To lock a connector's lid watertight, two lugs inside its turning ring must run behind two ramps on the barrel; the polycarbonate lid ring's mould cannot form them, so this piece carries them, fixed in a rebate 3.5 mm deep, 104.8 mm across at its floor and 105 at the rim, the floor reaching in to 100.4. The ramps stand opposite each other on an 81 mm barrel and measure 95.5 mm across; with the lid shut their rear faces start 5.7 mm inside the ring's rim and come 4 mm nearer to it in 120 degrees. Before that the lugs pass the lid disc through notches 28 degrees wide, cut to 87.2 mm across and centred 19 degrees ahead of the ramps; the ring should be tight after a 60 degree turn, not work loose, and gather a lid that stands slightly ajar. Build 20,000 a year.

On a separate ring the lugs lie open to both mould halves, so no lifters are needed. It is injection moulded in polycarbonate like the lid ring, because the two then weld well with ultrasound. The weld runs all round in the rebate, which the 2.6 x 3.4 mm section and its melt fill. The model shows the piece as it is moulded, before welding: its face toward the rebate's floor has a ridge that melts first, because with a flat face the weld would be weak and uneven. The ridge is 90 degrees, 0.5 mm high, 1 mm wide and 102.8 mm across at its crest, and the face is set back by 0.5 × 1 × 0.5/2.6 = 0.1 mm to give the melt room. The piece therefore stands 0.5 − 0.1 = 0.4 mm too high in the rebate at first, and welding must sink it by that much, until it is flush with the rim.

The lugs reach in to 88 mm across. They overlap each ramp by (95.5 − 88)/2 = 3.75 mm, clear the barrel by 3.4 and pass the disc's notches with 0.3 to spare.

Each lug is 24 degrees long, and its face follows the ramp's helix, so it bears on an area and not on a corner. After 60 degrees it lies 29 degrees past the ramp's start, where the ramp is 4.7 mm inside the rim, and the face is set to touch there. The slope is 12/(π × 92), or 2.4 degrees, shallow enough for friction to hold the ring.

The leading end slopes at 25 degrees and starts 2 mm clear of the ramp, which draws in a lid that is not quite shut.

The model, in build123d:

```python
"""Lug ring as moulded, before its turn. Z runs back from the barrel's mouth with the lid shut, so the lid ring's rim is at Z = 11.5."""

from build123d import *

BARREL_R = 40.5
RAMP_R = 47.75
RAMP_BACK = 5.8
RAMP_AT = 55
RAMP_LEAD = 12  # IEC 60309-2 watertight bayonet: 95.5 across, rising 4 in 120 degrees
LUG_NOSE = 25
RING_BORE_R = 49.8
RING_RIM = 11.5
LUG_R = 44
LUG_AT = 24
LUG_ARC = 24
LUG_RING_R = 52.4
LUG_RING_Z = 8
DIRECTOR = 0.5  # height of the ridge that melts first in welding
RING_TURN = 60  # the lugs are then tight on the ramps, with 50 degrees left to take up a worn gasket


def turned(*points, at=(0, 0), start=0, arc=360, mode=Mode.ADD):
    """Revolves an outline of (radius, z) corners; a point in a list is the middle of an arc."""
    with BuildSketch(Pos(at) * Rot(Z=start) * Plane.XZ.location) as outline:
        with BuildLine():
            for a, b, c in zip(points, points[1:] + points[:1], points[2:] + points[:2]):
                if isinstance(b, list):
                    ThreePointArc(a, tuple(b), c)
                elif not isinstance(a, list):
                    Line(a, b)
        make_face()
    return revolve(outline.sketch, Axis((*at, 0), (0, 0, 1)), arc, mode=mode)


def ramp_z(angle):
    return RAMP_BACK + RAMP_LEAD * (angle - RAMP_AT) / 360


def behind_ramp(r0, r1, start, arc):
    """A drafted block from r0 to r1 that lies on the bayonet's helical face."""
    with BuildPart(mode=Mode.PRIVATE) as block:
        with BuildLine():
            Helix(RAMP_LEAD, RAMP_LEAD * arc / 360, RAMP_R)
        with BuildSketch(Plane.XZ):
            Polygon(*[(r, (BARREL_R - r) / 20) for r in (r0, r1)], (r1 + 0.2, 10), (r0 - 0.2, 10), align=None)
        sweep(is_frenet=True)
    return Pos(Z=ramp_z(start)) * Rot(Z=start) * block.part


locked = LUG_AT + RING_TURN
# The face is set back from the rebate's floor, to give the ridge's melt room
seam_r, land_z = LUG_RING_R - 1, LUG_RING_Z + DIRECTOR ** 2 / (LUG_RING_R - RING_BORE_R)
with BuildPart() as lug:
    add(behind_ramp(LUG_R, RING_BORE_R + 0.1, locked, LUG_ARC))
    split(bisect_by=Plane.XY.offset(RING_RIM), keep=Keep.BOTTOM)
    split(bisect_by=Plane(Rot(Z=locked + LUG_ARC) * Pos(Z=ramp_z(locked + LUG_ARC) + 2) * Rot(X=LUG_NOSE)))
with BuildPart() as ring:
    turned((RING_BORE_R, land_z), (seam_r - DIRECTOR, land_z), (seam_r, land_z - DIRECTOR), (seam_r + DIRECTOR, land_z),
           (LUG_RING_R, land_z), (LUG_RING_R + 0.1, RING_RIM), (RING_BORE_R - 0.1, RING_RIM))
    with PolarLocations(0, 2, -RING_TURN):
        add(lug.part)

result = ring.part
```
